An actuator's eye hangs on an M10 bolt between the two walls of a powder-coated steel channel. It must stay in the middle without rattling. Design the spacer that fills the gap on each side.

Take the eye's middle as datum. The eye is aluminium, 20 mm wide and rounded to 20 mm across. The walls' inner faces are nominally 30 mm to each side, less their coat. The walls are 3 mm thick and spring a little when the lock nut is tightened. The spacers are put in by hand once the actuator is in place, before the bolt, between walls that are already coated.

The bolt carries the actuator's 1,500 N; the spacer sees only the nut's squeeze. It lives outdoors, in wet dirt, and must not seize on the bolt. Two per machine, 100 a year.

The gap is 20 mm on paper, but paint eats into it, and a full-length spacer would scrape the coat or not go in at all. I make it 19.7 mm long. The 0.3 mm lets it slip in by hand, and the nut then draws the springy walls onto it, so no play is left.

It is turned from 304 stainless bar, parted off and faced. Bare stainless needs no coating, which would change the length and could rust onto the bolt once scratched.

The bore is 10.5 mm, an easy fit on the M10 bolt. The outside is 16 mm, inside the eye's 20 mm round, so the whole end face bears. That face is 100 mm², enough for a modest squeeze but not for the bolt's full torque: some 50 N m on an 8.8 bolt would press with about 25 kN, or 250 MPa, which crushes the coat and can dent the eye. So tighten the lock nut only to 10 N m above its own drag. That gives about 5 kN, or at most 50 MPa on the face, which draws the walls in without digging into the eye or the painted wall. A 0.3 mm chamfer on the outer edges helps it past the coat.

CAD program (build123d, mm):

```python
"""Pin sleeve. z runs along the bolt, away from the eye; z = 0 is the end on the eye's face, 10 mm from the eye's middle."""

from build123d import *

MEDIUM = 3
MAST_HALF = 33
ROD_D = 20
SLEEVE_ROOM = 0.3  # a side: the pin sleeves slip in between the mast's coated walls, and the nut draws the walls onto them


def outline(*corners):
    """A face through the corners (u, v); a third number rounds that corner."""
    face = Face(Wire.make_polygon([(c[0], c[1], 0) for c in corners]))
    for u, v, r in (c for c in corners if len(c) == 3):
        face = face.fillet_2d(r, [face.vertices().sort_by_distance((u, v, 0))[0]])
    return face if face.normal_at().Z > 0 else -face


def turned(*profile, mode=Mode.ADD):
    """A body of revolution about z, from its corners (radius, z)."""
    revolve(Plane.XZ * outline(*profile), Axis.Z, mode=mode)


PIN_SLEEVE = (10.5, 16, MAST_HALF - MEDIUM - ROD_D / 2 - SLEEVE_ROOM)


def sleeve_profile(bore, outside, length, edge=0.3):
    return [(outside / 2 - edge, 0), (outside / 2, edge), (outside / 2, length - edge), (outside / 2 - edge, length), (bore / 2, length), (bore / 2, 0)]


sizes = PIN_SLEEVE

with BuildPart() as ring:
    turned(*sleeve_profile(*sizes))

result = ring.part
```
